Both sides of each ankle on a small indoor robot have a round opening through which four servo screws are driven, and a cover must close it neatly yet come off again for service. The cover sits in a recess 21.2 mm across in the painted shin shell, on a flat ring with a 17.4 mm hole; measured inward from that ring, the ring is at least 1.8 mm thick and the nearest screw heads are 3.3 mm away. On the ankle's inner side the shell curves in and falls short of the ring's plane over the lowest quarter, by up to 0.9 mm at the recess's edge. It carries no load but knocks from hands and table edges, and 240 are needed a year.

Nothing pulls on this cover, so it needs no screw or snap. Peelable tape on the flat ring holds it, and a blade lifts it off when the ankle's screws must be reached.

On the ankle's inner side, a recess at the present depth would leave a gap of up to 0.9 mm open under the lowest quarter of the flange. I therefore ask the shin shell's designer to sink that recess 0.9 mm deeper, with its ring kept 1.8 mm thick. The flange then meets the shell at its lowest point too, and the same cap serves both sides.

I sinter it in PA12, show face down, then tumble, fill and paint it like the shell around it, but dark. The flange is 21 mm across, which leaves 0.1 mm all round in the recess. A 17.2 mm spigot drops into the hole and centres the cap while the tape takes hold. It is 1.2 mm deep, so it stays within the ring's thickness and, in the deeper inner recess, 1.2 mm off the screw heads.

The spigot is hollow, with a 1.2 mm wall, and the roof above it is 2.6 mm thick in the middle and 2.1 mm at the spigot's wall, which is plenty for knocks. The crown rises to 3.6 mm with a rounded edge, so that sleeves and fingers slide off it.

The model, in CadQuery:

```python
"""Ankle cap."""

import cadquery as cq

PLAY = 0.2
CAP_D = 21
CAP_HOLE = 17.4
CAP_H = 3.6

r, spigot = CAP_D / 2, (CAP_HOLE - PLAY) / 2

# (radius, z) corners
profile = (
    cq.Sketch()
    .polygon([
        (0, 1),
        (spigot - 1.2, 1),
        (spigot - 1.2, -1.2),
        (spigot, -1.2),
        (spigot, 0),
        (r, 0),
        (r, CAP_H - 1.2),
        (r / 2, CAP_H),
        (0, CAP_H),
        (0, 1),
    ])
    .vertices(cq.selectors.NearestToPointSelector((r, CAP_H - 1.2, 0)))
    .fillet(1.6)
    .reset()
    .vertices(cq.selectors.NearestToPointSelector((r / 2, CAP_H, 0)))
    .fillet(12)
    .reset()
)

cap = cq.Workplane("XZ").placeSketch(profile).revolve(360, (0, 0, 0), (0, 1, 0))

result = cap
```
